Two pairs of lugs hold the carrying handle on the round hull of a small underwater vehicle. Design the lug that receives the end of the handle's screw.

Measured from the hull's axis and the upright plane through it:
- The hull is an aluminium tube, 110 mm outside, wall 2.5.
- The handle is a 12 mm plate standing in the upright plane. The lug's flat side faces it, 6.15 mm from the plane.
- A stainless M4 screw crosses the handle 68.5 mm above the axis. It comes from the far side and ends 16.5 mm past the plane.
- No loose part may be needed on this side, since the handle is removed in the field.
- A snatch on the handle puts up to 100 N upward on this lug.
- Sea water, and hands and cable that brush past.

We need 120 a year.

The screw must be caught without a loose nut, so the lug itself is threaded. It is milled from 12 mm 6061-T6 plate and welded to the hull.

The upright part is 11.85 mm thick, from the handle's side to 18 mm off the plane. The M4 thread runs right through it. The screw fills 16.5 - 6.15 = 10.3 mm, over two and a half diameters, which suits aluminium that is often unscrewed. In sea water a stainless screw seizes in bare aluminium, so it gets fresh removable thread locker, which keeps the water out, each time the handle goes on. The top stands at 75 mm and leaves 4.5 mm above the screw.

From a shoulder at 64 mm the outline sweeps down along the hull in one arc to a tip only 3.5 mm proud. That gives the weld a long foot on a thin tube and leaves little for a cable to catch on. A 3 mm radius eases the shoulder, and the edges of the fore and aft faces are rounded 1 mm. That alone would leave the top's outer edge and the tip's sharp, and hands and cable brush past these too. So the outline rounds both 1.5 mm, enough for the 1 mm to run on round them. The top's rounding starts where the screw ends, and the tip keeps 2.3 mm of flat for the weld.

Beside the thread 11.85 x 8 mm of metal remains, so 100 N makes about 1 MPa of plain tension. The screw pulls at the handle's side, up to 5.9 mm off the middle of that section, and bending adds 100 x 5.9 / (8 x 11.85² / 6) = 3.2 MPa. The 4 MPa in all is little, even for aluminium softened by the weld. Two cross holes, 4.5 and 2.5 mm, go through the foot.

CAD program (build123d, mm):

```python
"""Tapped lug. x runs out from the upright plane, y up and z along the hull, from the hull's axis."""

import math
from build123d import *

HULL_D = 110
HULL_R = HULL_D / 2
HANDLE_T = 12
LUG_T = 12
LUG_TOP = 75
LUG_W = 18
LUG_SHOULDER = 64
LUG_ARC_R = 58
LUG_ROOT_R = 3
LUG_EDGE_R = 1
LUG_CORNER_R = 1.5  # top's outer corner and tip: more than LUG_EDGE_R, which runs on round them
LUG_TIP_R, LUG_TIP_ANGLE = 58.5, 51  # from the hull's axis, and from the upright
LUG_HOLES = [(12, 59.5, 4.5), (34, 47.5, 2.5)]  # x, y, diameter
LUG_BOLT_Z = 68.5
LUG_GAP = HANDLE_T + 0.3  # each pair is welded bolted to a spacer; paint takes half of the play
UP = (Align.CENTER, Align.CENTER, Align.MIN)


def polar(r, degrees):
    """The point at r that lies so many degrees from the upright: across, up."""
    return r * math.sin(math.radians(degrees)), r * math.cos(math.radians(degrees))


def drill_point(d):
    return d / 2 / math.tan(math.radians(59))


def barrel(d, z0, z1, mode=Mode.ADD):
    with Locations((0, 0, min(z0, z1))):
        Cylinder(d / 2, abs(z1 - z0), align=UP, mode=mode)


def bore(d, z0, z1):
    barrel(d, z0, z1, Mode.SUBTRACT)


def taper(d0, z0, d1, z1, mode=Mode.SUBTRACT):
    with Locations(Plane((0, 0, z0), z_dir=(0, 0, z1 - z0))):
        Cone(d0 / 2, d1 / 2, abs(z1 - z0), align=UP, mode=mode)


def hole(d, at, along, depth, point=False):
    with Locations(Plane(at, z_dir=along)):
        bore(d, 0, depth)
        if point:
            taper(d, depth, 0, depth + drill_point(d))


def lug_outline():
    """A saddle lug, flat in XY with the hull's axis at the origin."""
    tip = polar(LUG_TIP_R, LUG_TIP_ANGLE)
    with BuildSketch() as outline:
        with BuildLine():
            Polyline(tip, polar(HULL_R - 5, LUG_TIP_ANGLE), (LUG_GAP / 2, HULL_R - 10), (LUG_GAP / 2, LUG_TOP), (LUG_W, LUG_TOP), (LUG_W, LUG_SHOULDER))
            RadiusArc((LUG_W, LUG_SHOULDER), tip, LUG_ARC_R)
        make_face()
        fillet(outline.vertices().sort_by_distance((LUG_W, LUG_SHOULDER))[0], LUG_ROOT_R)
        for corner in ((LUG_W, LUG_TOP), tip):  # hands and cable brush past both
            fillet(outline.vertices().sort_by_distance(corner)[0], LUG_CORNER_R)
        Circle(HULL_R, mode=Mode.SUBTRACT)
    return outline.sketch


def lug_blank():
    with BuildPart() as lug:
        extrude(lug_outline(), LUG_T / 2, both=True)
        fillet(lug.edges().group_by(Axis.Z)[0] + lug.edges().group_by(Axis.Z)[-1], LUG_EDGE_R)
        for x, z, d in LUG_HOLES:
            with Locations((x, z)):
                Hole(d / 2)
    return lug.part


with BuildPart() as lug:
    add(lug_blank())
    hole(4, (LUG_W + 1, LUG_BOLT_Z, 0), (-1, 0, 0), LUG_W)

result = lug.part
```
